On each side of a prosthetic hand's wrist a pin sticks out through the palm's ear. Something must keep the ear from sliding off it; please design that piece.

Datum is the ear's outer face, measuring outward. The pin is 7.6 mm round with a flat 2.9 mm from its axis, and ends at 6.6 mm. A split square to the flat, 1.9 mm wide at the pin's end, parts it into two springy legs. Each carries a barb as wide as the shank, whose catching face is at 5.3 mm; behind it the leg is 2.8 mm from the axis.

The ear swings 67 degrees against the pin, and the piece sees only sideways thrust, from knocks and from drops of 1 m. It must go on by hand and come off for repair, but not by accident. A round recess of 22.6 mm diameter surrounds the pin. Sleeves slide over this spot, so stay within 8 mm of the ear. We build 30 hands a year, which makes 60 pieces.

The piece is a round PLA cap, printed solid on its bearing face, so the face that rubs on the ear is flat.

It is 21 mm across, which clears the recess by 0.8 mm all round, and 6.4 mm thick. With 0.3 mm of play at the ear it ends 6.7 mm out, level with the pin's end. The outer edge slopes in and is rounded, so that a sleeve slides over it.

The hole follows the pin's flat, so the cap stays with the pin and the ear turns under it. Near its outer end two lips, 1.5 mm long and 6.2 mm apart, squeeze the legs as the cap is pushed on. The barbs then spring out and catch by 0.7 mm each. Sloped lead-ins start the squeeze.

The barbs lie in a 10 mm well, with 1.2 mm beside each for the tips of tweezers. Both must be squeezed at once to release the cap, so a single knock won't do it.

CAD program (OpenSCAD, mm):

```openscad
// Wrist cap. Z = 0 is its bearing face, 0.3 mm outside the ear's outer face; Z points outward.

$fn = 96;
eps = 0.01;

WRIST_BORE = 8;
PIN_PLAY = 0.4;
PUSH_PLAY = 0.2;
WRIST_SHANK = [WRIST_BORE - PIN_PLAY, 2.9];  // diameter, and from the axis to the flat
WRIST_SNAP = [14, 1.2, 1.9, 2.8];
LIP_L = 1.5;  // of the two lips; each catches its barb by 0.7
SIDE_PLAY = 0.3;
LEAD_IN = 0.4;
CAP_R = 10.5;
CAP_T = 6.4;
CAP_TOP_R = 7.5;
CAP_ROOM = 10;
CAP_SEAT = 4.8;
CAP_FILLET = 1.2;

// Along Z: round, with a flat on the -Y side and a lead-in at Z = 0
module shank_hole(length, shank, play) {
    r = (shank[0] + play) / 2;
    flat = shank[1] + play / 2;
    top = length + 1;
    intersection() {
        rotate_extrude()
            polygon([[0, -eps], [r + LEAD_IN + eps, -eps], [r, LEAD_IN], [r, top], [0, top]]);
        rotate([90, 0, 90])
            linear_extrude(4 * r, center = true)
                polygon([[-flat - LEAD_IN - eps, -eps], [2 * r, -eps], [2 * r, top],
                         [-flat, top], [-flat, LEAD_IN]]);
    }
}

// Down from the face at Z = length on which the barbs catch: the shank's hole, narrowed by two lips with a lead-in
module catch_hole(length, shank, snap, play) {
    lip = snap[3] + SIDE_PLAY;
    r = shank[0] / 2;
    difference() {
        shank_hole(length, shank, play);
        for (side = [0, 1])
            mirror([side, 0, 0])
                rotate([90, 0, 0])
                    linear_extrude(4 * r, center = true)
                        polygon([[lip, length + 2], [lip, length - LIP_L],
                                 [lip + r, length - LIP_L - r], [lip + r, length + 2]]);
    }
}

module cap_section() {
    difference() {
        intersection() {
            // rounded outer shoulder
            offset(r = CAP_FILLET) offset(delta = -CAP_FILLET)
                polygon([[-CAP_R, -CAP_T], [CAP_R, -CAP_T], [CAP_R, CAP_T / 2],
                         [CAP_TOP_R, CAP_T], [-CAP_R, CAP_T]]);
            // bearing face and its chamfered rim
            polygon([[0, 0], [CAP_R - LEAD_IN, 0],
                     [CAP_R - LEAD_IN + 2 * CAP_T, 2 * CAP_T], [0, 2 * CAP_T]]);
        }
        // room above the seat
        polygon([[-1, CAP_SEAT], [CAP_ROOM / 2, CAP_SEAT], [CAP_ROOM / 2, CAP_T - LEAD_IN],
                 [CAP_ROOM / 2 + LEAD_IN + eps, CAP_T + eps], [-1, CAP_T + eps]]);
    }
}

difference() {
    rotate_extrude() cap_section();
    catch_hole(CAP_SEAT, WRIST_SHANK, WRIST_SNAP, PUSH_PLAY);
}
```
